This end plate holds the right rear wheel drive of an amphibious rover. Measured from the wheel axle, the drive's mounting collar enters the plate with a 70 mm spigot, 4 mm long, bears with a 100 mm flange on the outer face and has ten M4 screws on a 91 mm circle, the first pointing forward; the 64 mm motor housing passes inward through the same opening. A 10 mm rear wall is centred 72 mm behind the axle, a 10 mm front wall 58 mm ahead, a floor plate lies 48 mm below and a lid 67 mm above. Each wall takes its M3 screws 25 mm below and 45 mm above the axle, floor and lid take theirs 64 mm behind and 50 mm ahead of it. The wheel applies up to 27 N m of torque and 220 N of ground force 135 mm outboard of the plate, plus 132 N sideways at 205 mm from the axle, in sea water, and two plates are made a year.

The overhung wheel decides this plate: 220 × 0.135 + 132 × 0.205 = 57 N m tips the collar. On ten screws at 91 mm the most loaded one pulls with 4 × 57 / (10 × 0.091) = 251 N, and the torque adds 59 N of shear to each. The plate is tapped M4 right through; screws 16 mm long pass the collar's 7 mm flange and grip 9 mm of polyethylene, which carries that, so no inserts are needed in the water.

The plate is routed, 140 × 115 mm, with a 70.2 mm hole for the spigot. A ring of 56 mm radius stays solid round the axle as far as the plate reaches. Three small windows in the corners outside it save mass and drain the box.

Four countersunk M3 holes join the walls. Four M3 threads in the edges take lid and floor. The tight spot is below: the two lowest collar threads leave only about 2.7 mm to the edge, with the floor plate directly beneath.

The model, in build123d:

```python
"""Right box end. It lies flat with its outer face on top, at z = 10; x points forward and y up on the rover. The wheel axle is at x = -343, y = 0."""

from math import atan2, cos, degrees, hypot, radians, sin, tan
from typing import NamedTuple
from build123d import *

FOOT_U = 180
FOOT_HALF_L = 30
FOOT_HALF_H = 23
RIB_H = 2
PHASES = (3, -5, 3, 0)
STANCE = radians(18 + min(PHASES))  # the lowest leg from upright
AXLE_Z = FOOT_U * cos(STANCE) + hypot((FOOT_HALF_H + RIB_H) * cos(STANCE), (FOOT_HALF_L + RIB_H) * sin(STANCE))
PLATE, GRID, CORNER_R = 10, 50, 1.8  # the windows' corners are a router's
WHEELBASE = 686
FRONT_X, REAR_X = WHEELBASE / 2, -WHEELBASE / 2
HALF_W = 190
INNER_W = HALF_W - PLATE
KEEL, RAIL, DECK = -58, 77, 157
FLOOR = KEEL + PLATE
TUB_X0, TUB_X1 = -200, 400
PAIRS_X, SCREW_PAIR, HOLE_PAIR = [-147 + 2 * GRID * k for k in range(6)], 42, 60  # a side's screws, and the payload's holes in its top edge
GRID_HOLE = 3
GRID_COLUMNS = [GRID * k for k in range(-3, 4)]
FLOOR_ROWS = [GRID * k for k in range(-3, 7)]
BOX_X0, BOX_X1 = -420, -280
BOX_X = (BOX_X0 + BOX_X1) / 2
RIB_Y = 47
RIB_SCREW_Z = (-32, -18, 36, 50)
TOWER_X = 300
PEDESTAL_L = 160
PEDESTAL_POST = 20
PEDESTAL_HALF_W, PEDESTAL_FOOT = HALF_W + PLATE, 58
DRIVE_HOLE, DRIVE_RING_R = 70.2, 56
CRADLE_X = (-93, 57)
CRADLE_SCREW_Y = (-150, -60, -15, 15, 60, 150)
BAND_HOLE_Z = -2
BAND_HOLE_D = 8
SPINE_SCREW_X = (-165, -140, -112, -74, -18, 38)
SPINE_SCREW_Z = (48, 60)
TIE_Z = 50
TRIM_SPOTS = [(FLOOR_ROWS[-1] + GRID / 2, s * 1.5 * GRID) for s in (-1, 1)]
AERIAL_SCREWS = ((138, HALF_W - PLATE / 2), (198, INNER_W - PLATE / 2))
CLAMP_SCREW_Y = 15
COLLAR_PCD = 91
COLLAR_SCREWS = 10
ROLL_PCD = 69
ROLL_SCREWS = 8
HOUSING_Y = 87
HOUSING_Z = 37
PIPE_D = 114.3
KEY_R = 61.5
BAND_D = 4
TIE_X = (-128, -6)
BAND_R = (PIPE_D + BAND_D) / 2
PORT_THREAD, BIG_PORT_THREAD = 11.11, 15.88  # 7/16-20 and 5/8-18 UNF of the wet connectors
BASE_PCD = 96
CORD_FOOT = (48, 186)
PITCH = {2.5: 0.45, 3: 0.5, 4: 0.7, 5: 0.8, 6: 1, 8: 1.25, 10: 1.5, 12: 1.75, PORT_THREAD: 1.27, BIG_PORT_THREAD: 1.411}
CLEARANCE = {2.5: 2.9, 3: 3.4, 4: 4.5, 5: 5.5, 8: 8.4}
SINK_D = 6.8  # for ISO 10642 M3
X, Y, Z = Vector(1, 0, 0), Vector(0, 1, 0), Vector(0, 0, 1)


class Bore(NamedTuple):
    """A drilled hole; depth is that of its full diameter."""

    at: Vector
    along: Vector
    d: float
    depth: float
    thread: float = 0
    thread_depth: float = 0
    sink: float = 0
    reamed: bool = False


def plain(spots, along, d, depth, **more):
    return [Bore(Vector(at), along, d, depth, **more) for at in spots]


def tapped(spots, along, size, thread_depth, depth=None):
    core = round((size - PITCH[size]) * 20 + 0.01) / 20
    return plain(spots, along, core, depth or thread_depth + max(1.5, 2 * PITCH[size]), thread=size, thread_depth=thread_depth)


def polar(r, angle, z=0):
    return Vector(r * cos(radians(angle)), r * sin(radians(angle)), z)


def circle(pcd, count, z=0, start=0):
    return [polar(pcd / 2, start + 360 * k / count, z) for k in range(count)]


def corners(size, centre=(0, 0), z=0):
    return [Vector(centre[0] + a * size[0] / 2, centre[1] + b * size[1] / 2, z) for a in (-1, 1) for b in (-1, 1)]


def drill(bores):
    """Cuts the holes in the part that is being built."""
    cutters = []
    for b in bores:
        r, mouth = b.d / 2, (b.sink or b.thread or b.d) / 2
        step = [(mouth, 0), (r, mouth - r)] if b.sink else [(mouth, b.thread_depth), (r, b.thread_depth)] if b.thread else []
        side = [(0, -0.2), (mouth, -0.2), *step, (r, b.depth), (0, b.depth + r / tan(radians(59)))]
        cutter = Solid.revolve(Face(Wire.make_polygon([(u, 0, w) for u, w in side])), 360, Axis.Z)
        cutters.append(cutter.moved(facing(b.at, b.along)))
    add(cutters, mode=Mode.SUBTRACT)


def block(x0, x1, y0, y1, r=0):
    with BuildSketch() as shape:
        with Locations(((x0 + x1) / 2, (y0 + y1) / 2)):
            RectangleRounded(abs(x1 - x0), abs(y1 - y0), r) if r else Rectangle(abs(x1 - x0), abs(y1 - y0))
    return shape.sketch


def rounded(windows, r=CORNER_R):
    """The windows with the corners that a cutter leaves; those too small for it stay shut."""
    with BuildSketch() as shape:
        for face in windows.faces():
            if 2 * face.area / face.outer_wire().length > r + 1:
                add(Face(face.outer_wire().offset_2d(-r).offset_2d(r)))
    return shape.sketch


def bay(x0, x1, y0, y1, brace, keep=None, crossed=True):
    """The windows of a truss bay with two crossed braces; keep is a disc (x, y, r) that stays solid."""
    with BuildSketch() as shape:
        add(block(x0, x1, y0, y1))
        with Locations(((x0 + x1) / 2, (y0 + y1) / 2)):
            for s in (1, -1) if crossed else ():
                Rectangle(2 * hypot(x1 - x0, y1 - y0), brace, rotation=s * degrees(atan2(y1 - y0, x1 - x0)), mode=Mode.SUBTRACT)
        if keep:
            with Locations(keep[:2]):
                Circle(keep[2], mode=Mode.SUBTRACT)
    return rounded(shape.sketch)


def at(x, y, z):
    """A point of the rover, with z measured from the axles."""
    return Vector(x, y, AXLE_Z + z)


def facing(origin, z_dir, x_dir=None):
    return Plane(origin=origin, x_dir=x_dir, z_dir=z_dir).location


PLATES = {
    "Right tub side": [facing(at(0, -INNER_W, 0), -Y, X)],
    "Left tub side": [facing(at(0, INNER_W, 0), Y, -X)],
    "Tub floor": [facing(at(0, 0, FLOOR), -Z, X)],
    "Tub rim": [facing(at(0, 0, RAIL - PLATE), Z, X)],
    "Tub rear wall": [facing(at(TUB_X0 + PLATE, 0, 0), -X, -Y)],
    "Tub front wall": [facing(at(TUB_X1 - PLATE, 0, 0), X, Y)],
    "Cradle": [facing(at(x - PLATE / 2, 0, 0), X, Y) for x in CRADLE_X],
    "Spine": [facing(at(0, PLATE / 2, 0), -Y, X)],
    "Pedestal top": [facing(at(TOWER_X, 0, DECK - PLATE), Z, X)],
    "Pedestal side": [facing(at(TOWER_X, s * HALF_W, 0), s * Y, -s * X) for s in (-1, 1)],
    "Pedestal arch": [facing(at(TOWER_X + s * (PEDESTAL_L / 2 - PLATE), 0, 0), s * X, s * Y) for s in (-1, 1)],
    "Box lid": [facing(at(BOX_X, 0, RAIL - PLATE), Z, X), facing(at(BOX_X, 0, FLOOR), -Z, X)],
    "Box front wall": [facing(at(BOX_X1 - PLATE, 0, 0), X, Y)],
    "Box rear wall": [facing(at(BOX_X0 + PLATE, 0, 0), -X, -Y)],
    "Box rib": [facing(at(0, s * RIB_Y + PLATE / 2, 0), -Y, X) for s in (-1, 1)],
    "Right box end": [facing(at(0, -INNER_W, 0), -Y, X)],
    "Left box end": [facing(at(0, INNER_W, 0), Y, -X)],
}


class Seam(NamedTuple):
    """A row of countersunk M3 screws through one copy into another; the heads lie at spots and look along out."""

    through: str
    into: str
    out: Vector
    spots: list


def seams():
    mid = PLATE / 2
    along_tub = [x + s * SCREW_PAIR / 2 for x in PAIRS_X for s in (-1, 1)][:-1]
    arch_x = [TOWER_X + s * (PEDESTAL_L / 2 - mid) for s in (-1, 1)]
    box_walls = (("Box rear wall-1", BOX_X0 + mid), ("Box front wall-1", BOX_X1 - mid))
    lids = (("Box lid-1", Z, RAIL), ("Box lid-2", -Z, KEEL))
    rows = [
        Seam("Tub rear wall-1", "Tub floor-1", -X, [at(TUB_X0, y, KEEL + mid) for y in [y + GRID / 2 for y in GRID_COLUMNS[:-1]] + [-PLATE, PLATE]]),
        Seam("Tub rear wall-1", "Spine-1", -X, [at(TUB_X0, 0, z) for z in SPINE_SCREW_Z]),
        Seam("Tub floor-1", "Spine-1", -Z, [at(x, 0, KEEL) for x in SPINE_SCREW_X]),
        Seam("Tub rear wall-1", "Tub rim-1", -X, [at(TUB_X0, y, RAIL - mid) for y in GRID_COLUMNS]),
        Seam("Tub front wall-1", "Tub rim-1", X, [at(TUB_X1, y, RAIL - mid) for y in GRID_COLUMNS]),
    ]
    for k in (0, 1):
        rows.append(Seam("Tub floor-1", f"Cradle-{k + 1}", -Z, [at(CRADLE_X[k], y, KEEL) for y in CRADLE_SCREW_Y]))
        rows.append(Seam("Pedestal top-1", f"Pedestal arch-{k + 1}", Z, [at(arch_x[k], y, DECK) for y in GRID_COLUMNS[1:-1:2] + [-INNER_W, INNER_W]]))
        rows += [Seam(lid, box_walls[k][0], out, [at(box_walls[k][1], y, z) for y in GRID_COLUMNS]) for lid, out, z in lids]
    for k, (s, hand) in enumerate(((-1, "Right"), (1, "Left")), 1):
        side, end, cheek, y = f"{hand} tub side-1", f"{hand} box end-1", f"Pedestal side-{k}", s * HALF_W
        rows += [
            Seam(side, "Tub floor-1", s * Y, [at(x, y, KEEL + mid) for x in along_tub]),
            Seam(side, "Tub rim-1", s * Y, [at(x, y, RAIL - mid) for x in along_tub if abs(x - arch_x[0]) > PEDESTAL_POST]),
            Seam(side, "Tub rear wall-1", s * Y, [at(TUB_X0 + mid, y, z) for z in (-40, 10, 60)]),
            Seam(side, "Tub front wall-1", s * Y, [at(TUB_X1 - mid, y, z) for z in (-20, 20, 60)]),
            Seam(cheek, side, s * Y, [at(TOWER_X + a * (PEDESTAL_L - PEDESTAL_POST) / 2 + b * mid, s * PEDESTAL_HALF_W, PEDESTAL_FOOT + 7) for a in (-1, 1) for b in (-1, 1)]),
            Seam("Pedestal top-1", cheek, Z, [at(TOWER_X + x, s * (HALF_W + mid), DECK) for x in (-65, -25, 25, 65)]),
            *[Seam(cheek, f"Pedestal arch-{n}", s * Y, [at(x, s * PEDESTAL_HALF_W, z) for z in (90, 125)]) for n, x in enumerate(arch_x, 1)],
            *[Seam(end, wall, s * Y, [at(x, y, z) for z in (-25, 45)]) for wall, x in box_walls],
            Seam("Box front wall-1", f"Box rib-{k}", X, [at(BOX_X1, s * RIB_Y, z) for z in RIB_SCREW_Z]),
            Seam("Box rear wall-1", f"Box rib-{k}", -X, [at(BOX_X0, s * RIB_Y, z) for z in RIB_SCREW_Z[1:3]]),
            *[Seam(lid, end, out, [at(BOX_X + x, s * (HALF_W - mid), z) for x in (-57, 57)]) for lid, out, z in lids],
            *[Seam(f"Aerial-{k}", plate, Z, [at(x, s * w, RAIL + PLATE)]) for plate, (x, w) in zip((side, "Tub rim-1"), AERIAL_SCREWS)],
        ]
    return rows


SEAMS = seams()
DRIVES = {
    "front right": facing(at(FRONT_X, -HALF_W, 0), -Y, X),
    "front left": facing(at(FRONT_X, HALF_W, 0), Y, -X),
    "rear right": facing(at(REAR_X, -HALF_W, 0), -Y, X),
    "rear left": facing(at(REAR_X, HALF_W, 0), Y, -X),
}


def plate_bores(name):
    """All drilled holes of a frame plate: those of its seams, and its own."""
    flat, bores = Plane(PLATES[name][0]), []
    for seam in SEAMS:
        way = flat.to_local_coords(flat.origin - seam.out)
        if seam.through == f"{name}-1":
            bores += plain([flat.to_local_coords(p) for p in seam.spots], way, CLEARANCE[3], PLATE + 0.5, sink=SINK_D)
        if seam.into == f"{name}-1":
            bores += tapped([flat.to_local_coords(p - seam.out * PLATE) for p in seam.spots], way, 3, PLATE + 1)
    for drive, place in DRIVES.items():
        if name == {"front right": "Right tub side", "front left": "Left tub side", "rear right": "Right box end", "rear left": "Left box end"}[drive]:
            bores += tapped([flat.to_local_coords(Plane(place).from_local_coords(p)) for p in circle(COLLAR_PCD, COLLAR_SCREWS)], -Z, 4, PLATE + 1.5, PLATE + 3)
    nodes = [y + GRID / 2 for y in GRID_COLUMNS[:-1]]
    if name in ("Tub rear wall", "Box front wall"):
        bores += plain(circle(ROLL_PCD, ROLL_SCREWS, PLATE, 180 / ROLL_SCREWS), -Z, CLEARANCE[4], PLATE + 0.5)
    if name.endswith("tub side"):
        bores += plain([(flat.x_dir.X * (x + s * HOLE_PAIR / 2), RAIL, PLATE / 2) for x in PAIRS_X[:3] for s in (-1, 1)], -Y, GRID_HOLE, PLATE)
    if name == "Tub rear wall":
        bores += tapped([(s * CLAMP_SCREW_Y, RAIL, PLATE / 2) for s in (-1, 1)], -Y, 3, PLATE + 1)
    if name == "Box lid":
        bores += plain([(x, y, PLATE) for x in (-GRID, 0, GRID) for y in nodes], -Z, GRID_HOLE, PLATE + 0.5)
    if name == "Tub floor":
        bores += plain([(x + GRID / 2, y, PLATE) for x in FLOOR_ROWS for y in nodes if (x + GRID / 2, y) not in TRIM_SPOTS], -Z, GRID_HOLE, PLATE + 0.5)
        bores += plain([(*p, PLATE) for p in TRIM_SPOTS], -Z, CLEARANCE[3], PLATE + 0.5, sink=SINK_D)
    if name == "Pedestal top":
        bores += plain(circle(BASE_PCD, 6, PLATE), -Z, CLEARANCE[4], PLATE + 0.5)
        bores += plain(corners((2 * CORD_FOOT[0], 2 * CORD_FOOT[1]), z=PLATE), -Z, GRID_HOLE, PLATE + 0.5)
    if name == "Cradle":
        bores += plain([(s * (HOUSING_Y - BAND_R), BAND_HOLE_Z, PLATE) for s in (-1, 1)], -Z, BAND_HOLE_D, PLATE + 0.5)
        bores += tapped([(s * HOUSING_Y, HOUSING_Z - KEY_R, PLATE) for s in (-1, 1)], -Z, 4, PLATE + 1.5, PLATE + 3)
    if name == "Spine":
        bores += plain([(x, TIE_Z, PLATE) for x in TIE_X], -Z, 4.5, PLATE + 0.5)
    return bores


def box_end(left=False):
    with BuildSketch() as shape:
        add(block(BOX_X0, BOX_X1, FLOOR, RAIL - PLATE))
        for x0, x1, z0, z1 in ((BOX_X0 + 18, REAR_X - 4, 10, RAIL - 16), (REAR_X + 4, BOX_X1 - 18, 10, RAIL - 16), (BOX_X0 + 18, REAR_X, FLOOR + 6, -10)):
            add(bay(x0, x1, z0, z1, 0, (REAR_X, 0, DRIVE_RING_R), crossed=False), mode=Mode.SUBTRACT)
        with Locations((REAR_X, 0)):
            Circle(DRIVE_HOLE / 2, mode=Mode.SUBTRACT)
        if left:
            mirror(about=Plane.YZ, mode=Mode.REPLACE)
    return shape.sketch


name = "Right box end"
outline = box_end()

with BuildPart() as part:
    extrude(outline, PLATE, dir=Z)
    drill(plate_bores(name))

result = part.part
```
